A drone's petal hopper, 330 x 430 mm at its base, is closed below by this floor, which must come off together with the release flap and its servo. From the centre, ten M3 screws hold it to the walls at (±155, 0 and ±130) and (±91, ±205); the flap hinges on a line at x -82, its edge sweeps a 162 mm radius about that line and its frame is 388 mm long; a stiff beam along x -91 is riveted through at y -188, -115, -40, 40, 112, 148 and 188; and the servo's stand takes M3 screws at (-104, 130) and (-144, 130), with a plug at (-112, 184). Ramps keep petals off everything beyond 55 mm from the middle, and the flap brings 20 N of petals to the hinge while its rod pulls 75 N between hinge and servo; 120 a year.

Hinge and servo both sit on this sheet, so the rod's 75 N stays within one removable unit. The riveted beam gives the hinge line its stiffness, so the floor itself can be thin: 0.8 mm 5052, laser-cut flat and anodised.

The cut-out runs from x -82 to 82 and is 390 mm long. Its far edge is 164 mm from the hinge line, 2 mm outside the flap's sweep, and each end clears the flap's frame by 1 mm.

Six windows lie under the ramps, where no petal reaches, and save about 67 g. On the servo's side they are smaller and shifted towards negative y, so that solid sheet remains under stand and plug.

The wall screws get 3.6 mm holes, because hand-bent plastic walls will not line up exactly. The stand's holes are 3.2 mm, to hold the linkage's geometry.

The model, in build123d:

```python
"""Hopper floor."""

from build123d import *

M3_CLEAR = 3.2
RIVET_HOLE = 3.1
FLOOR_Z = 22
FLOOR_T = 0.8
WALL_T = 1
HOPPER_X = 165
HOPPER_Y = 215
RIM_Z = FLOOR_Z + FLOOR_T
OUTLET_Y = 195
CUT_OUT_X = 82
FLOOR_WINDOWS = [*[(119, y, 56, 120) for y in (-130, 0, 130)], *[(-126, y, 42, 88) for y in (-146, -48, 50)]]  # under the ramps
FLOOR_EDGE, SIDE_SCREWS_Y, END_SCREWS_X = 10, (-130, 0, 130), (91, -91)  # the floor unscrews with flap and servo
KNUCKLE_D = 3
FLAP_AXIS = (-82, FLOOR_Z - KNUCKLE_D / 2)
LEAF_X = FLAP_AXIS[0] - 9
LEAF_RIVETS = (-188, -115, -40, 40, 112, 148, 188)
STAND_Y = SIDE_SCREWS_Y[-1]
STAND_SCREWS = [(x, STAND_Y) for x in (-104, -144)]
HALF_TURN = Rot(0, 0, 180)
SIDES = [Rot(0, 0, 0), HALF_TURN]
SIDE_CLEATS = [side * Pos(HOPPER_X - FLOOR_EDGE, y, RIM_Z + WALL_T) for side in SIDES for y in SIDE_SCREWS_Y]
END_CLEATS = [side * Pos(x, FLOOR_EDGE - HOPPER_Y, RIM_Z + WALL_T) * Rot(0, 0, -90) for side in SIDES for x in END_SCREWS_X]
FLOOR_SCREWS = [(c.position.X, c.position.Y) for c in SIDE_CLEATS + END_CLEATS]

with BuildPart() as floor:
    with BuildSketch():
        RectangleRounded(2 * HOPPER_X, 2 * HOPPER_Y, 2)
        with Locations((FLAP_AXIS[0], 0)):
            RectangleRounded(CUT_OUT_X - FLAP_AXIS[0], 2 * OUTLET_Y, 1, align=(Align.MIN, Align.CENTER), mode=Mode.SUBTRACT)
        for x, y, w, h in FLOOR_WINDOWS:
            with Locations((x, y)):
                RectangleRounded(w, h, 6, mode=Mode.SUBTRACT)
        with Locations(*FLOOR_SCREWS):
            Circle(M3_CLEAR / 2 + 0.2, mode=Mode.SUBTRACT)
        with Locations(*[(LEAF_X, y) for y in LEAF_RIVETS]):
            Circle(RIVET_HOLE / 2, mode=Mode.SUBTRACT)
        with Locations(*STAND_SCREWS):
            Circle(M3_CLEAR / 2, mode=Mode.SUBTRACT)
    extrude(amount=FLOOR_T)

result = floor.part
```
